- A floating table has four rods that pass down through its base plate. This part limits each rod's motion and, for transport, centres and holds it.
- Datum: top face of the 10 mm base plate, on the rod's axis. The table is at mean height.
- Rod: 8 mm neck; 14 mm shoulder 0.5 mm above the datum, to land flush with the plate after that 0.5 mm.
- Below, fitted from underneath: a cone washer, 8 mm wide at 3.42 mm under the datum, widening to 14.5 mm at 30 degrees from horizontal.
- Free play wanted: 1 mm sideways and 0.5 mm down. After 1 mm of rise the cone must seat.
- Loads: 390 N upwards when locked, with 150 N sideways in transport; 330 N downwards on landing.
- Room: the plate can take a hole of up to 24 mm. Below it there are 3 mm to the bench and 17 mm to the case's outside.
- 800 a year.

One turned piece of aluminium 6061-T6 gives all three stops. It is anodised.

The neck needs 1 mm all round, hence a 10 mm hole. At mean height the washer's cone is 10 mm wide 4 mm below the datum. It must seat after 1 mm, so the hole's lower edge lies 3 mm down. That leaves a 3 mm web whose top takes the shoulder. A matching 30 degree seat opens below it to a 17 mm bore, which passes the 14.5 mm washer with 1.25 mm round it.

An M22 x 1.5 thread leaves 1.4 mm of wall at its relief. The bush screws in from below until its 32 x 2.5 mm flange meets the plate. The flange takes the lock's upward push and the thread takes a landing. Two 2.5 mm holes, 27 mm apart, take a pin spanner, since a head would not clear the bench.

The model, in CadQuery:

```python
"""Stop bush. z = 0 is the base plate's underside, 10 mm below the datum; z points up."""

from math import radians, tan
import cadquery as cq

BASE_T = 10
BREAK = 0.4
SIDE_FLOAT = 1
CONE_SLOPE = tan(radians(30))
BUSH_FLANGE_D = 32
BUSH_FLANGE_H = 2.5
BUSH_THREAD, BUSH_BORE, BUSH_WEB, BUSH_PIN_D, BUSH_PIN_PITCH = 22, 17, 3, 2.5, 27
ROD_NECK_D = 8
RELIEF_W = 3.15
RELIEF_DEPTH = 1.1
BUSH_HOLE = ROD_NECK_D + 2 * SIDE_FLOAT

cone = (BUSH_BORE - BUSH_HOLE) / 2 * CONE_SLOPE

result = (
    cq.Workplane("XZ")
    .polyline([
        (BUSH_BORE / 2, -BUSH_FLANGE_H),
        (BUSH_FLANGE_D / 2 - BREAK, -BUSH_FLANGE_H),
        (BUSH_FLANGE_D / 2, -BUSH_FLANGE_H + BREAK),
        (BUSH_FLANGE_D / 2, 0),
        (BUSH_THREAD / 2 - RELIEF_DEPTH, 0),
        (BUSH_THREAD / 2 - RELIEF_DEPTH, RELIEF_W),
        (BUSH_THREAD / 2, RELIEF_W),
        (BUSH_THREAD / 2, BASE_T - RELIEF_DEPTH),
        (BUSH_THREAD / 2 - RELIEF_DEPTH, BASE_T),
        (BUSH_HOLE / 2, BASE_T),
        (BUSH_HOLE / 2, BASE_T - BUSH_WEB),
        (BUSH_BORE / 2, BASE_T - BUSH_WEB - cone),
    ])
    .close()
    .revolve(360, (0, 0), (0, 1))
    .copyWorkplane(cq.Workplane("XY"))
    .rarray(1, BUSH_PIN_PITCH, 1, 2)
    .hole(BUSH_PIN_D, BUSH_FLANGE_H)  # for a pin spanner
)
```
